Two round rails carry the carriage of a manual tile cutter above its bed. This part holds both rails at one end, and another one faces it at the far end.

Datum: the bed's top surface at the middle between the rails, in the plane of the face toward the tile. x points away from the tile.

- The rails are 19 mm in diameter, with axes at y = ±31 mm and 79 mm above the bed. They must be held endwise between the two supports without fastenings of their own.
- The bed has two 9 mm holes for M8 bolts at x = 15, y = ±20 mm. Washers are 16 mm across, and a spanner must reach the heads.
- The bed's top is flat out to x = 26 mm, where its end bends down.
- At one end of the cutter, a pointer's strap, 1 mm thick, is riveted to the bed 0.5 mm in front of the face toward the tile. It reaches across y = ±20.5 mm.
- Near this end, the carriage lifts the rails with up to 860 N in all.
- The handle's knob passes over the middle, 94 mm above the bed.
- It must allow some adjustment along the rails at assembly.
- 40,000 a year.

The rails pull up while the bolts hold down, so the part is a frame with a socket at each upper corner, two legs and a sole. Die-cast aluminium A380 gives that shape in one shot. The middle is left open so that bolts and spanner can get in.

Blind sockets, 19.15 mm in bore and 13 mm deep, trap the rails endwise. The 28 mm bosses leave about 4.4 mm of wall round them and 4 mm behind. A chamfer leads the rail in.

The lift acts nearer the tile than the bolts do, which tries to tip the frame. The sole therefore runs out to 31 mm. It bears on the bed as far as the bend at 26 mm, 11 mm past the bolts. The upper part is only 17 mm deep.

Slots 13 mm long in the 4 mm floor let the support slide up to the rails before it is bolted. At the end with the pointer it can move only 0.5 mm toward the tile, so that support is bolted first and the other one is slid up to the rails. Pockets in the back of legs and bar even out the walls. Only the sockets and washer seats are milled. If the sockets were milled from solid, the casting's bosses would be lumps 28 mm across and 17 mm deep, beside walls of about 4 mm, and might shrink porous. Each socket is therefore cast with a core 18 mm across at the mouth and 12.5 mm deep, with 1.5° of draft. Milling takes only 0.6 to 0.9 mm off its wall and 0.5 mm off its floor.

The model, in FreeCAD:

```python
"""Support. An open frame; x = 0 is the face toward the tile."""

import math

import FreeCAD as App
import Part
from FreeCAD import Vector

DRAFT = 1.5
SIDES = (-1, 1)
BED_Z = 25
RAIL_Y = 31
RAIL_Z = 104
SUPPORT_TOP = 17
SUPPORT_SOLE = 31
SUPPORT_FLOOR = 4
BOSS_R = 14
SOCKET_D, SOCKET_DEPTH, SOCKET_LEAD = 19.15, 13, 0.8
SOCKET_CORE_D, SOCKET_CORE_DEPTH = 18, 12.5  # as cast, at the mouth
BOLT_X = 15
BOLT_Y = 20
BOLT_SEAT = (24, 16, 14)  # level seat for the washer: length, width, cutter


def line(a, b):
    return Part.LineSegment(a, b).toShape()


def arc(a, b, c):
    return Part.Arc(a, b, c).toShape()


def outline(corners, inset=0):
    """A wire from its corners (x, y), or (x, y, radius) where they are rounded.

    An inset needs all corners rounded.
    """
    points = [Vector(c[0], c[1], 0) for c in corners]
    bends = []
    for i, corner in enumerate(corners):
        point = points[i]
        if len(corner) == 2:
            bends.append((point,))
            continue
        radius = corner[2]
        to_last = (points[i - 1] - point).normalize()
        to_next = (points[(i + 1) % len(points)] - point).normalize()
        inward = (to_last + to_next).normalize()
        half = to_last.getAngle(to_next) / 2
        centre = point + inward * (radius / math.sin(half))
        scale = (radius - inset) / radius
        start = point + to_last * (radius / math.tan(half))
        end = point + to_next * (radius / math.tan(half))
        bends.append(
            (
                centre + (start - centre) * scale,
                centre - inward * (radius - inset),
                centre + (end - centre) * scale,
            )
        )
    edges = []
    for i, bend in enumerate(bends):
        edges.append(line(bends[i - 1][-1], bend[0]))
        if len(bend) == 3:
            edges.append(arc(*bend))
    return Part.Wire(edges)


def both_sides(*corners):
    """The corners, followed by their mirror images about x = 0."""
    return [*corners, *[(-c[0], *c[1:]) for c in corners[::-1] if c[0]]]


def slot(length, width):
    """A slot along x, centred on the origin."""
    x, r = (length - width) / 2, width / 2
    return Part.Wire(
        [
            line(Vector(-x, -r, 0), Vector(x, -r, 0)),
            arc(Vector(x, -r, 0), Vector(x + r, 0, 0), Vector(x, r, 0)),
            line(Vector(x, r, 0), Vector(-x, r, 0)),
            arc(Vector(-x, r, 0), Vector(-x - r, 0, 0), Vector(-x, -r, 0)),
        ]
    )


def inset_at(depth, angle):
    """How far a drafted wall moves in over the depth."""
    return depth * math.tan(math.radians(angle))


def drafted(bottom, top, height):
    """A solid from the bottom wire to the top wire, which is raised to the height."""
    top.translate(Vector(0, 0, height))
    return Part.makeLoft([bottom, top], True, True)


def pocket(corners, depth, angle, radius=0.8):
    """A drafted core with a rounded floor."""
    core = drafted(outline(corners), outline(corners, inset_at(depth, angle)), depth)
    floor = [e for e in core.Edges if all(v.Z > depth - 0.01 for v in e.Vertexes)]
    return core.makeFillet(radius, floor)


def cone(r1, r2):
    """A cone through the support, from r1 at the outer face to r2 at x = 0."""
    return Part.makeCone(r1, r2, SUPPORT_SOLE, Vector(SUPPORT_SOLE, 0, 0), Vector(-1, 0, 0))


machined = True

high, wide = RAIL_Z - BED_Z, RAIL_Y + BOSS_R
outer_face = App.Placement(
    Vector(SUPPORT_SOLE, 0, 0),
    App.Rotation(Vector(0, -1, 0), Vector(0, 0, 1), Vector(-1, 0, 0)),
)
tile_side = App.Rotation(Vector(0, 1, 0), Vector(0, 0, 1), Vector(1, 0, 0))

# the bar runs into the bosses with 5 mm fillets
bar_top, blend = high + 4, 5
reach = BOSS_R + blend
rise = bar_top + blend - high
run = math.sqrt(reach**2 - rise**2)
blend_y = RAIL_Y - run


def frame(inset=0):
    """The outline of the support, with its sides and top moved in by the inset."""
    boss_r, blend_r = BOSS_R - inset, blend + inset
    side_y, top = wide - inset, bar_top - inset
    touch_y = RAIL_Y - run * boss_r / reach
    touch_z = high + rise * boss_r / reach
    middle = (math.atan2(-rise, run) - math.pi / 2) / 2
    middle_y = blend_y + blend_r * math.cos(middle)
    middle_z = bar_top + blend + blend_r * math.sin(middle)
    return Part.Wire(
        [
            line(Vector(-side_y, -2, 0), Vector(side_y, -2, 0)),
            line(Vector(side_y, -2, 0), Vector(side_y, high, 0)),
            arc(Vector(side_y, high, 0), Vector(RAIL_Y, high + boss_r, 0), Vector(touch_y, touch_z, 0)),
            arc(Vector(touch_y, touch_z, 0), Vector(middle_y, middle_z, 0), Vector(blend_y, top, 0)),
            line(Vector(blend_y, top, 0), Vector(-blend_y, top, 0)),
            arc(Vector(-blend_y, top, 0), Vector(-middle_y, middle_z, 0), Vector(-touch_y, touch_z, 0)),
            arc(Vector(-touch_y, touch_z, 0), Vector(-RAIL_Y, high + boss_r, 0), Vector(-side_y, high, 0)),
            line(Vector(-side_y, high, 0), Vector(-side_y, -2, 0)),
        ]
    )


support = drafted(frame(), frame(inset_at(SUPPORT_SOLE, 1)), SUPPORT_SOLE)
support.Placement = App.Placement(Vector(0, 0, 0), tile_side)
side = Part.Face(
    outline(
        [(0, 0), (SUPPORT_SOLE, 0, 1), (SUPPORT_SOLE, 8, 8), (SUPPORT_TOP, 52, 10), (SUPPORT_TOP, 100), (0, 100)]
    )
).extrude(Vector(0, 0, 2 * (wide + 1)))
side.Placement = App.Placement(Vector(0, wide + 1, 0), App.Rotation(Vector(1, 0, 0), 90))
support = support.common(side).removeSplitter()
rim = [
    e
    for e in support.Edges
    if min(v.X for v in e.Vertexes) > SUPPORT_TOP - 0.1
    and e.CenterOfMass.z > 1.5
    and (e.CenterOfMass.z > high or abs(e.CenterOfMass.y) > RAIL_Y)
]
support = support.makeFillet(2, rim)

opening = both_sides((wide - 4, SUPPORT_FLOOR, 5), (wide - 4, 15, 6), (19, 68, 5))
window = drafted(outline(opening), outline(opening, inset_at(SUPPORT_SOLE, DRAFT)), SUPPORT_SOLE)
window.Placement = outer_face
window = window.cut(cone(9, 9 + SUPPORT_SOLE * math.tan(math.radians(DRAFT))))
support = support.cut(window).cut(cone(6, 5.3))

for s in SIDES:
    inset = inset_at(SUPPORT_FLOOR + 1, 2)
    bolt_slot = drafted(slot(13, 9.2), slot(13 - 2 * inset, 9.2 - 2 * inset), SUPPORT_FLOOR + 1)
    bolt_slot.translate(Vector(BOLT_X, s * BOLT_Y, 0))
    support = support.cut(bolt_slot)

# pockets in the back of the legs and the bar keep the walls even
leg = pocket([(41.5, 22, 2), (41.5, 65, 2.5), (24, 65, 2.5)], SUPPORT_SOLE - 4, 2)
bar = pocket(both_sides((17.5, 71.5, 2.5), (17.5, 79.5, 2.5)), SUPPORT_SOLE - 4, 2)
for core in [leg, leg.mirror(Vector(0, 0, 0), Vector(1, 0, 0)), bar]:
    core.Placement = outer_face
    support = support.cut(core)

# the sockets are cored from the tile's side, with stock left for milling
for s in SIDES:
    socket_core = Part.makeCone(
        SOCKET_CORE_D / 2,
        SOCKET_CORE_D / 2 - inset_at(SOCKET_CORE_DEPTH, DRAFT),
        SOCKET_CORE_DEPTH,
        Vector(0, s * RAIL_Y, high),
        Vector(1, 0, 0),
    )
    support = support.cut(socket_core)

if machined:
    for s in SIDES:
        socket = Part.Face(
            Part.makePolygon(
                [
                    Vector(0, 0, 0),
                    Vector(0, SOCKET_D / 2 + SOCKET_LEAD, 0),
                    Vector(SOCKET_LEAD, SOCKET_D / 2, 0),
                    Vector(SOCKET_DEPTH, SOCKET_D / 2, 0),
                    Vector(SOCKET_DEPTH, 0, 0),
                    Vector(0, 0, 0),
                ]
            )
        ).revolve(Vector(0, 0, 0), Vector(1, 0, 0), 360)
        socket.translate(Vector(0, s * RAIL_Y, high))
        support = support.cut(socket)
    length, width, cutter = BOLT_SEAT
    for s in SIDES:
        seat = Part.Face(slot(width + cutter, cutter)).extrude(Vector(0, 0, length))
        seat.Placement = App.Placement(Vector(0, s * BOLT_Y, SUPPORT_FLOOR + cutter / 2), tile_side)
        support = support.cut(seat)

result = support.removeSplitter()
Part.show(result)
```
